Inside a sealed switchgear tank, one shaft closes three vacuum contacts. Two cranks on it push a yoke down through links. Design the crank; 1,600 are needed a year.

- Shaft: stainless 304, seat 26 mm diameter against a 30 mm shoulder; it runs on past the link at 26 mm. The crank must never shift on it.
- Link: 8 mm thick with an eye 20 mm across, running from 15.3 to 23.3 mm out from the shoulder, on a 12 mm pin that only the crank holds.
- Pin axis 24 mm from the shaft's. With the contacts open it stands 40° below the horizontal, and it swings 40° further down to close.
- Yoke below: its top is 36 mm under the shaft's axis when open, and moves 12.5 mm down.
- Load: three contact springs of 2.3 kN on two links, 3.5 kN on each pin. Torque up to about 38 N m.
- Dry SF6 for 30 years, no access and no loose particles.

The link pushes on a pin that is held at one end only, so the pin tries to tilt in its hole. That decides the thickness.

At 15 mm, the most that fits inside the link, the hole's edge sees 3,500 / (12 × 15) + 3,500 × 11.8 / (12 × 15² / 6) = 111 MPa. Even right beside the link, an 8 mm plate would see about 260 MPa, more than the steel's proof stress of about 210.

I cut the crank by laser from stainless 304. It welds to the shaft, so it can't shift, and it needs no coating that could flake off in the gas. The pin's hole is reamed in a jig for a press fit.

The hub is 44 mm across and leaves 9 mm of steel round the 26.1 mm bore, room for the weld, a 3 mm fillet on the outer face. The weld must leave out 40° on each side of the line to the pin: there the link's eye turns 0.3 mm off that face and comes within 1 mm of the shaft, and would strike the bead. The other 280° are 63 mm long with a throat of 2.1 mm, and carry the torque at 38,000 / (13 × 63 × 2.1) = 22 MPa. The crank's own eye has a radius of 13.5 mm: 7.5 mm of steel outside the pin, and still 7 mm clear of the yoke when open. Between the two holes 5 mm remains.

CAD program (OpenSCAD, mm):

```openscad
// Pole crank.

$fn = 96;

PLAY = 0.05;
THROW = 24;
POLE_CRANK_T = 15;
POLE_PIN = 12;
CRANK_SEAT = 26;
HUB_R = 22;
EYE_R = 13.5;

// Hub and eye, tied by their two tangents.
module lever() {
    hull() {
        circle(r = HUB_R);
        translate([THROW, 0]) circle(r = EYE_R);
    }
}

translate([0, POLE_CRANK_T, 0])
    rotate([90, 0, 0])
        linear_extrude(height = POLE_CRANK_T)
            difference() {
                lever();
                circle(d = CRANK_SEAT + 2 * PLAY);
                translate([THROW, 0]) circle(d = POLE_PIN);
            }
```
